The stem links a toy's knob to the worm of a small grab: it turns, moves down 13 mm with the grab, and must let the worm slip at about 65 N mm. Heights count from the top of the grab's lid, on which it rests. Screw heads start 10.4 mm from its axis there, and a fixed collar with a 15.4 mm hole begins 1.6 mm up and must stop the stem when a child pulls with 70 N. The worm enters from below with two springy prongs, 9.7 mm across, whose pawls measure 11 mm across from 13.1 mm up and taper off by 15.9 mm. The knob sits on the upper end at 27.9 mm, with a 15.3 mm socket outside, an 11.2 mm spigot inside and a key 2 mm wide and 2.3 mm deep across the end. Yearly need: 100,000.

A tube does all of this: 15 mm outside, to run in the collar with 0.4 mm of play. It is moulded in ABS and split lengthwise, so the sliding surface needs no draft; cores from both ends form the inside.

At the foot a flange of 18.6 × 1.4 mm lies between lid and collar and clears the screw heads by 1.1 mm. A pull of 70 N shears it with 70 / (π × 15 × 1.4) = 1.1 MPa.

The lower bore is 10 mm. Above it, twelve flutes 11.3 mm across their roots receive the pawls. To slip, each pawl has to bend in by 0.5 mm over a crest. The step below the flutes catches the pawls, so the stem snaps on and stays; a cone at the mouth squeezes the prongs in during assembly.

The upper bore is 11.4 mm, for a 1.8 mm wall, and a slot 2.2 mm wide and 2.5 mm deep takes the knob's key.

The model, in FreeCAD:

```python
"""Stem. Heights here count from 14.6 mm below the top of the grab's lid, which lies at LID_TOP."""

import math
import FreeCAD as App
import Part
from FreeCAD import Vector

WALL = 1.8
CORE_DRAFT = 0.5
PLAY = 0.1
LEAD_IN = 0.3
KNOB_Z = 39
KNOB_H = 5
STEM_D = 15
STEM_BORE, STEM_TOP = STEM_D - 2 * WALL, KNOB_Z + KNOB_H - 1.5
STOP_D, STOP_T, KEY_W, KEY_H = 18.6, 1.4, 2, 2.5
STROKE = 13
FLUTES, FLUTE_CREST_D, FLUTE_ROOT_D, FLUTE_Z = 12, 10, 11.3, (27.5, 33)
SHAFT_TOP = -0.2
LID_TOP = SHAFT_TOP + STROKE + WALL


def slope(degrees):
    return math.tan(math.radians(degrees))


def peg(d, z0, z1, draft=CORE_DRAFT):
    """A round pin that is d across at z0 and narrows toward z1; a negative draft widens it."""
    h = abs(z1 - z0)
    return Part.makeCone(d / 2, d / 2 - h * slope(draft), h, Vector(0, 0, z0), Vector(0, 0, z1 - z0))


stop, tube = STOP_D / 2, STEM_D / 2
# a tube, and a flange that traps it between lid and collar
profile = [(0, LID_TOP), (stop, LID_TOP), (stop, LID_TOP + STOP_T - PLAY), (tube, LID_TOP + STOP_T),
           (tube, STEM_TOP - LEAD_IN), (tube - LEAD_IN, STEM_TOP), (0, STEM_TOP), (0, LID_TOP)]
face = Part.Face(Part.makePolygon([Vector(x, 0, z) for x, z in profile]))
stem = face.revolve(Vector(0, 0, 0), Vector(0, 0, 1), 360)

# The clutch's flutes, whose crests the worm's pawls snap over, and the key slot for the knob
stem = stem.cut(peg(FLUTE_CREST_D, FLUTE_Z[0], LID_TOP, -CORE_DRAFT))
stem = stem.cut(peg(FLUTE_CREST_D + 4 * LEAD_IN, LID_TOP, LID_TOP + 1.5, 22))
flute_h = FLUTE_Z[1] - FLUTE_Z[0]
stem = stem.cut(Part.makeCylinder(FLUTE_CREST_D / 2, flute_h, Vector(0, 0, FLUTE_Z[0])))
for i in range(FLUTES // 4):
    angles = [math.radians(i * 360 / FLUTES + 90 * k) for k in range(4)]
    corners = [Vector(FLUTE_ROOT_D / 2 * math.cos(a), FLUTE_ROOT_D / 2 * math.sin(a), FLUTE_Z[0]) for a in angles]
    square = Part.Face(Part.makePolygon(corners + corners[:1]))
    stem = stem.cut(square.extrude(Vector(0, 0, flute_h)))
stem = stem.cut(peg(STEM_BORE, FLUTE_Z[1], STEM_TOP, -CORE_DRAFT))
key_w = KEY_W + 2 * PLAY
stem = stem.cut(Part.makeBox(key_w, STOP_D, 2 * KEY_H, Vector(-key_w / 2, -STOP_D / 2, STEM_TOP - KEY_H)))

result = stem.removeSplitter()
Part.show(result)
```
